- Closes a cylinder, is the hard stop for its piston, and holds the adjustable anvil for the piston's damper.
- Datum: its seat on a threaded sleeve, z outward.
- Sleeve: bore Ø50, to be sealed with a 46 × 2 O-ring; face Ø63.9 with six M3 threads on R28.25. The cover turns the sleeve by spanner.
- Piston nose, Ø30 outside and Ø22 inside, lands at z −6.
- Anvil screw, at its inmost setting: tip Ø10 at z −6, flange Ø19.5 from −3.5 to −1, sealed head Ø11.92 to 6.5, thread M10 × 1 from 8.5 to 22.3. It moves 3 mm outward and needs a stop at both ends.
- Lock nut M10 × 1, 16 across flats.
- A snap-on cap grips a Ø28 lip, 2 mm high including the Ø27 groove, 1.3 mm wide, behind it.
- Loads: 6 kN on the anvil, 8 bar. 1,600 a year.

The piston lands here once in every cycle and the anvil thread takes 6 kN, so the cover is 42CrMo4 bar at about 30 HRC. It is turned in two chuckings, milled and blackened.

A 6 mm spigot with an O-ring groove puts the landing face at z −6. The anvil's flange moves in a Ø20 room. A retaining ring there stops it inward with the tip flush, so the damper cannot become the hard stop. Outward, the anvil's head lands on the floor of its Ø12 seal bore.

The M10 × 1 thread is 8 mm long. With the anvil backed off, 6 mm still engage: 6,000 / (π × 9 × 6) = 35 MPa.

A 32 mm hexagon, 9 mm high, takes the spanner. The lock nut's seat is sunk only 1 mm into the lip, so a plain spanner reaches the nut. Counterbores leave 4.3 mm under the M3 heads.

The model, in FreeCAD:

```python
"""Stop cover."""

import math
import FreeCAD as App
import Part
from FreeCAD import Vector

BORE = 50
M10_FINE = (10, 1, 9)
M3_CLEAR = 3.4
EASE = 0.3
LEAD_IN = 0.6
O_GROOVE_W = {1.5: 2, 2: 2.6}  # by cord
STOP_D = 64
COVER_H, HEX_AF, HEX_H, HEX_CHAMFER, HEX_FILLET = 7.5, 32, 9, 0.7, 0.5
COVER_SCREW_R, COVER_SCREWS, COVER_CBORE, COVER_CBORE_DEPTH = 28.25, 6, 6.7, 3.2
SPIGOT_PLAY, SPIGOT_L, SPIGOT_GLAND, SPIGOT_GROOVE_Z = 0.08, 6, 1.6, -4.2
LIP_D, LIP_H, NUT_ROOM_D, NUT_ROOM = 28, 2, 20, 1  # only the lock nut's chamfer is sunk, so any spanner takes it
LIP_GROOVE_D, LIP_GROOVE_W = 27, 1.3
HEX_TOP = COVER_H + HEX_H
KEEPER_BORE, KEEPER_GROOVE_D, KEEPER_DEPTH = 20, 21, 1.5  # DIN 472, 20 x 1: the adjuster's inward stop
RING_T, RING_GROOVE_W = 1, 1.1  # of the DIN 472 ring
ANVIL_FLANGE_H = 2.5
ANVIL_FLANGE_GAP = 0.3
ANVIL_TIP_L = KEEPER_DEPTH + RING_T
ANVIL_BORE = 12
ANVIL_L = 12.5
ANVIL_TRAVEL = 3
KEEPER_ROOM = ANVIL_TIP_L + ANVIL_FLANGE_H + ANVIL_TRAVEL + ANVIL_FLANGE_GAP


def polar(r, degrees):
    return r * math.cos(math.radians(degrees)), r * math.sin(math.radians(degrees))


def turned(*points):
    """A turned piece from the (diameter, z) corners of its half section; a third number chamfers that corner."""
    corners = [Vector(d / 2, 0, z) for d, z in chamfered(points)]
    section = Part.Face(Part.makePolygon(corners + corners[:1]))
    return section.revolve(Vector(0, 0, 0), Vector(0, 0, 1), 360)


def chamfered(points):
    """(diameter, z) corners, with each chamfer worked out as two corners."""
    out = []
    for k, (d, z, *size) in enumerate(points):
        if not size:
            out.append((d, z))
            continue
        for other in (points[k - 1], points[(k + 1) % len(points)]):
            run = math.hypot((other[0] - d) / 2, other[1] - z)
            out.append((d + (other[0] - d) * size[0] / run, z + (other[1] - z) * size[0] / run))
    return out


def drilled(*steps):
    """The room of a stepped, flat-bottomed hole below z = 0: (diameter, depth) steps."""
    corners, depth = [(0, 0)], 0
    for d, end in steps:
        corners += [(d, -depth), (d, -end)]
        depth = end
    return turned(*corners, (0, -depth))


def groove(d, floor_d, z, width):
    """The four corners of a groove from z to z + width, in a face of diameter d."""
    return [(d, z), (floor_d, z), (floor_d, z + width), (d, z + width)]


COVER_SCREW_ANGLES = [90 + 360 * k / COVER_SCREWS for k in range(COVER_SCREWS)]


def spigot_section(bore):
    """A cover's spigot with its O-ring groove, for a bore of this size."""
    d = bore - SPIGOT_PLAY
    return [(d, -SPIGOT_L, LEAD_IN), *groove(d, bore - 2 * SPIGOT_GLAND, SPIGOT_GROOVE_Z, O_GROOVE_W[2]), (d, 0)]


ANVIL_FLOOR = ANVIL_L + ANVIL_TRAVEL - SPIGOT_L
KEEPER_Z, KEEPER_FLOOR = KEEPER_DEPTH - SPIGOT_L, KEEPER_ROOM - SPIGOT_L

cover = turned((0, -SPIGOT_L), *spigot_section(BORE), (STOP_D, 0, EASE), (STOP_D, COVER_H, EASE), (0, COVER_H))
hex_r = HEX_AF / 2 / math.cos(math.radians(30))
hex_corners = [Vector(*polar(hex_r, 60 * k), COVER_H) for k in range(6)]
hexagon = Part.Face(Part.makePolygon(hex_corners + hex_corners[:1]))
cover = cover.fuse(hexagon.extrude(Vector(0, 0, HEX_H))).removeSplitter()
hex_foot = [e for e in cover.Edges if isinstance(e.Curve, Part.Line) and abs(e.CenterOfMass.z - COVER_H) < 0.01]
cover = cover.makeFillet(HEX_FILLET, hex_foot)
hex_rim = [e for e in cover.Edges if abs(e.CenterOfMass.z - HEX_TOP) < 0.01]
cover = cover.makeChamfer(HEX_CHAMFER, hex_rim)

# The lip that the cap grips, round the lock nut's recess
lip = turned((0, HEX_TOP), *groove(LIP_D, LIP_GROOVE_D, HEX_TOP, LIP_GROOVE_W)[1:], (LIP_D, HEX_TOP + LIP_H, EASE), (0, HEX_TOP + LIP_H))
cover = cover.fuse(lip).removeSplitter()
nut_room = drilled((NUT_ROOM_D, NUT_ROOM), (M10_FINE[0], HEX_TOP + LIP_H))
cover = cover.cut(nut_room.translated(Vector(0, 0, HEX_TOP + LIP_H)))

# The adjuster's room: retaining ring, flange, and seal bore
cover = cover.cut(turned(
    (0, -SPIGOT_L), (KEEPER_BORE + 2 * EASE, -SPIGOT_L), (KEEPER_BORE, EASE - SPIGOT_L), *groove(KEEPER_BORE, KEEPER_GROOVE_D, KEEPER_Z, RING_GROOVE_W),
    (KEEPER_BORE, KEEPER_FLOOR), (ANVIL_BORE, KEEPER_FLOOR, LEAD_IN), (ANVIL_BORE, ANVIL_FLOOR), (0, ANVIL_FLOOR)))

screw_hole = drilled((COVER_CBORE, COVER_CBORE_DEPTH), (M3_CLEAR, COVER_H))
cover = cover.cut([screw_hole.translated(Vector(*polar(COVER_SCREW_R, a), COVER_H)) for a in COVER_SCREW_ANGLES])

result = cover.removeSplitter()
Part.show(result)
```
